- Carries a knee carriage along a painted steel rail; three for each machine, 90,000 a year.
- Datum: the rail's centre line and the face that the roller runs on.
- Rail: 50 mm wide with 4 mm corner radii. A sensor 13 mm across stands 0.9 mm proud on its centre line.
- The roller turns on two ball bearings, 12 × 28 × 8 mm, on a fixed axle sleeve.
- Carriage walls: 61 mm apart, with a steel web 45 mm from the rail's face. Nuts hang from the web to 38.5 mm from that face, 14 mm either side of the centre line.
- Load: up to 1.5 kN on one side of the roller when the user kneels on one knee.
- It must also guide the carriage sideways, and run quietly without grease.
- Indoors, with sweat and changing humidity.

Acetal runs quietly on paint and hardly swells in damp air, so it keeps its grip on the bearings. It is injection moulded.

The nuts leave 38.5 mm, so the treads are 36 mm in diameter. Two treads run from 9 mm out to the rail's edges. Between them a 33.4 mm waist passes 1.3 mm above the rail and clears the sensor.

Flanges of 50 mm diameter reach 7 mm down the rail's sides. The rail's corners are rounded, so the gap is least about 4 mm down, at just under 0.6 mm. It widens to 0.8 mm at the rim, so they guide without rubbing hard.

Each bearing sits under a tread, so the load goes straight into it. The seats are 27.9 mm, 0.1 mm tight, with a shoulder that sets the depth and a tapered way in.

The bore is cored from both ends. That leaves about 4 mm of wall under the waist and around the bearings, which cools evenly. Between them, under the inner 5 mm of each tread, the wall is 5.2 mm; it cools last and may sink a little. At 59 mm long the roller clears both carriage walls.

CAD program (OpenSCAD, mm):

```openscad
// Roller. z runs along its axle from the roller's middle, at the rail's centre line; the rail's face lies 18 mm from the axis.

$fn = 96;

RAIL_W = 50;
TREAD_D = 36;
WAIST_D = 33.4;
FLANGE_D = 50;
ROLLER_L = 59;
BEARING_W = 8;
SHOULDER_Z = 14;  // each bearing lies under a tread
SEAT_D = 27.9;

// A solid about z from corners (r, z) of its upper half.
module turned(profile) {
    rotate_extrude()
        union() {
            polygon(profile);
            mirror([0, 1]) polygon(profile);
        }
}

SEAT_END = SHOULDER_Z + BEARING_W;
ROLLER_BORE = [
    [12.6, 0],
    [12.8, SHOULDER_Z],
    [SEAT_D / 2, SHOULDER_Z],
    [SEAT_D / 2, SEAT_END],
    [14.4, SEAT_END + 1],
    [15, ROLLER_L / 2]
];

tread = [
    [FLANGE_D / 2, ROLLER_L / 2 - 0.2],
    [FLANGE_D / 2, RAIL_W / 2 + 0.8],
    [TREAD_D / 2, RAIL_W / 2 + 0.3],
    [TREAD_D / 2, 9],
    [WAIST_D / 2, 7.5],
    [WAIST_D / 2, 0]
];

module roller() {
    turned(concat(ROLLER_BORE, tread));
}

roller();
```
